A belt drive on a factory slide runs in a shallow cast case that is open at the front. Please design what closes it: fingers must stay out (IP20, so a probe pushed with 10 N), and a fitter takes it off to tension or change the belt.

The case's rim is 153.5 × 60.5 mm with 3 mm corner radii. Four M3 threads, 7 deep, lie on 143.5 × 50.5, centred on the rim. The nearest pulley ends 2.3 mm behind the rim. Nothing else touches the part. The hall is dry and dusty, and the case is painted. Quantity: 5,000 a year.

Nothing here needs depth, so a flat blank is enough. It is pierced and blanked in one tool from 1 mm 5052-H32 strip and painted like the case.

The probe's 10 N in the middle bends a 1 mm sheet, supported on a rim about 55 mm apart, by less than 0.1 mm, against 2.3 mm to the pulley. The outline follows the rim, with the same 3 mm corners, so no edge stands out.

The four holes are 3.4 mm for M3 pan screws. They leave 3.3 mm of metal to the edge, over three times the thickness, so piercing doesn't bulge the rim.

The part in CadQuery (millimetres):

```python
"""Case lid. z = 0 lies on the case's rim. The origin is the slide's, not the rim's centre: x = 0 is 45.25 mm in from one short edge, y = 0 is 3.75 mm outside the lower long edge."""

import cadquery as cq

CLEAR = {3: 3.4, 4: 4.5, 5: 5.5, 6: 6.6}  # ISO 273 clearance holes

LID_T = 1
MOTOR_Z = 34
CASE_Y = (-45.25, 108.25)
CASE_Z = (3.75, 64.25)
CASE_R = 3
LID_SCREWS = (143.5, 50.5)

result = (
    cq.Workplane("XY", origin=(sum(CASE_Y) / 2, MOTOR_Z, 0))
    .rect(CASE_Y[1] - CASE_Y[0], CASE_Z[1] - CASE_Z[0])
    .extrude(LID_T)
    .edges("|Z")
    .fillet(CASE_R)
    .faces("<Z")
    .workplane(origin=(sum(CASE_Y) / 2, MOTOR_Z, 0))
    .rect(*LID_SCREWS, forConstruction=True)
    .vertices()
    .hole(CLEAR[3])
)
```
